In a two-finger gripper, this part rides on a ball nut and swings both fingers' levers. Datum: the screw's axis.

- Nut: body 12 mm across and 12 long, then a nose toward the fingers with an M10 x 1 thread, 8 mm long.
- Levers: pivots 29 mm to each side, arms 13 mm long, with round noses 7 mm across and 8 mm thick. They swing 30° either way from square to the screw.
- Travel along the screw: 13 mm.
- Guideway in the hard-anodised, greased body: 24 mm wide and 19.2 high. It keeps that section over the whole travel; round its front part, a room 45 mm wide and 13.1 high opens to both sides.
- Thrust: 800 N rated, 1,000 at peak. One finger may take all of it, and the screw must not bend.
- 60 a year.

The hard case is a grip on one side. Then 1,000 N acts up to 17.7 mm off the axis, a moment of 17.7 N m that would bend a slim screw. A slide takes it instead: 23.94 mm wide in the 24 mm way, 19 mm high and 24 mm long. Its front corners are rounded to 2.3 mm, so its sides bear over 21.7 mm, and the moment becomes about 17.7 / 0.0217 = 820 N at each end.

To get the length without adding any in front, the slide reaches back on both sides of the nut. A pocket 15 mm wide clears the nut's body and leaves two arms, each 4.5 x 19 mm. The pocket's corners are rounded to 1.5 mm, cut with a 3 mm mill, and so leave a flat 15 - 2 x 1.5 = 12 mm wide, on which the nut's 12 mm shoulder seats. Corners of 2.1 mm would leave only 10.8 mm, and the shoulder would stand off by 0.09 mm.

The head is 38 x 13 x 12 mm. Each end has a slot 7.1 mm high for a lever's nose, open to the side, because the nose moves between 16 and 17.7 mm from the axis as it swings. An M10 x 1 thread holds the nut.

Small noses press hard on the slots, so the piece is 42CrMo4 steel, milled from bar on both sides and blackened. Steel also runs well on anodised aluminium.

The model, in FreeCAD:

```python
"""Crosshead. Rides on the ball nut; it lies flat with y along the spindle."""

import FreeCAD as App
import Part
from FreeCAD import Vector

NUT_D = 12
NUT_L = 12
NUT_NOSE = 10
CROSSHEAD = (38, 13, 12)
LEVER = 13
LEVER_NOSE = 7
WAY_W, WAY_PLAY, WAY_R, SLIDE_T = 24, 0.06, 2.2, 19  # the crosshead's slide runs in the body's guideway and keeps side loads off the ball screw
INNER_PIVOT = (29, 201)


def block(w, l, h, x=0, y=0):
    """A box centred on x, y and on z = 0."""
    return Part.makeBox(w, l, h, Vector(x - w / 2, y - l / 2, -h / 2))


def rounded(shape, r, where=lambda p: True):
    """Fillets the upright edges, whose centres lie at z = 0."""
    edges = [e for e in shape.Edges if abs(e.CenterOfMass.z) < 0.01 and where(e.CenterOfMass)]
    return shape.makeFillet(r, edges)


def crosshead_slide():
    """It reaches back on both sides of the ball nut."""
    slide = block(WAY_W - WAY_PLAY, CROSSHEAD[2] + NUT_L, SLIDE_T, 0, -NUT_L / 2)
    return rounded(slide, WAY_R + 0.1, lambda p: p.y > 0)


width, t, length = CROSSHEAD
part = rounded(block(width, length, t), 0.5)
part = part.fuse(block(WAY_W - WAY_PLAY, NUT_L, t, 0, -(length + NUT_L) / 2)).removeSplitter()
part = rounded(part, WAY_R, lambda p: abs(p.x) < WAY_W / 2 and abs(p.y + length / 2) < 0.1)
for x in (-width / 2, width / 2):
    slot = block(2 * (width / 2 - INNER_PIVOT[0] + LEVER + LEVER_NOSE / 2 + 0.5), LEVER_NOSE + 0.1, 2 * t, x)
    part = part.cut(rounded(slot, 2.2))
part = part.fuse(crosshead_slide()).removeSplitter()

nut = block(NUT_D + 3, 2 * NUT_L, 2 * SLIDE_T, 0, -length / 2 - NUT_L)
part = part.cut(rounded(nut, 1.5))  # leaves a flat as wide as the nut's shoulder
part = part.cut(Part.makeCylinder(NUT_NOSE / 2, length, Vector(0, length / 2, 0), Vector(0, -1, 0)))

result = part.removeSplitter()
Part.show(result)
```
